This part closes the underside of a hollow roof on an outdoor cabinet and lets the cabinet's warm air out at the front. Sizes count from the middle of the body's upper front edge, with y to the back. The roof is a stainless steel pan, welded round this part, with 747 × 477 mm inside, starting at y = -53.5. Below lies a frame-shaped gasket, 594 × 336 mm inside and 646 × 388 mm outside, centred at y = 200. Four M6 studs are to be welded on at x = ±310, y = 130 and 260. Air rises from two openings in the body's top, each 180 × 70 mm, at x = ±110, y = 230, already screened against insects. The shut door's outer face is at y = -25. No 12 mm finger may enter from below. The roof weighs 5 kg, stands in rain at -25 to 45 °C and is never painted. 200 a year.

The part is a flat blank of 1.5 mm stainless 304, cut by laser with no bends, since the roof's flanges stiffen its edges once welded. At 746.8 × 476.8 mm it leaves a 0.1 mm root gap all round.

A 580 × 320 mm opening, centred at y = 200, lets the air up into the roof. It ends 7 to 8 mm inside the gasket, so the gasket has full sheet to bear on. The four studs also fall on solid sheet, and the blank needs no holes for them.

The air leaves by 24 slots of 6 × 24 mm, centred at y = -35, nearly all in front of the door. Six millimetres stops the finger. The slots stand in six groups of four, with 41 mm of solid sheet between groups to keep the narrow front strip stiff. Together they open about 3,300 mm².

CAD program (FreeCAD, mm):

```python
"""Soffit. Closes the eaves from below; warm air leaves by the slots at the front.

z = 0 is its underside, 2 mm above the body's upper front edge.
"""

import FreeCAD as App
import Part
from FreeCAD import Vector

SKIN = 1.5
SEAM = 0.1  # root gap; the seam to the roof is welded tight and ground, but drawn open
BODY_D = 400
ROOF_W = 750
EAVE_FRONT = 55
EAVE_BACK = 25
ROOF_D = EAVE_FRONT + BODY_D + EAVE_BACK
ROOF_Y = ROOF_D / 2 - EAVE_FRONT
SOFFIT_OPEN = (580, 320)
EAVE_SLOT = (6, 24)
EAVE_SLOT_Y = -35
EAVE_GROUPS, EAVE_GROUP_PITCH = 6, 107
EAVE_SLOTS, EAVE_SLOT_PITCH = 4, 20

width = ROOF_W - 2 * (SKIN + SEAM)
depth = ROOF_D - 2 * (SKIN + SEAM)
soffit = Part.makeBox(width, depth, SKIN, Vector(-width / 2, ROOF_Y - depth / 2, 0))

open_w, open_d = SOFFIT_OPEN
opening = Part.makeBox(open_w, open_d, SKIN, Vector(-open_w / 2, BODY_D / 2 - open_d / 2, 0))
opening = opening.makeFillet(10, [e for e in opening.Edges if e.BoundBox.ZLength > SKIN / 2])

r = EAVE_SLOT[0] / 2
h = EAVE_SLOT[1] / 2 - r
outline = Part.Wire([
    Part.LineSegment(Vector(r, -h, 0), Vector(r, h, 0)).toShape(),
    Part.Arc(Vector(r, h, 0), Vector(0, h + r, 0), Vector(-r, h, 0)).toShape(),
    Part.LineSegment(Vector(-r, h, 0), Vector(-r, -h, 0)).toShape(),
    Part.Arc(Vector(-r, -h, 0), Vector(0, -h - r, 0), Vector(r, -h, 0)).toShape(),
])
slot = Part.Face(outline).extrude(Vector(0, 0, SKIN))

slots = []
for i in range(EAVE_GROUPS):
    group_x = (i - (EAVE_GROUPS - 1) / 2) * EAVE_GROUP_PITCH
    for j in range(EAVE_SLOTS):
        x = group_x + (j - (EAVE_SLOTS - 1) / 2) * EAVE_SLOT_PITCH
        slots.append(slot.translated(Vector(x, EAVE_SLOT_Y, 0)))

result = soffit.cut([opening] + slots)
Part.show(result)
```
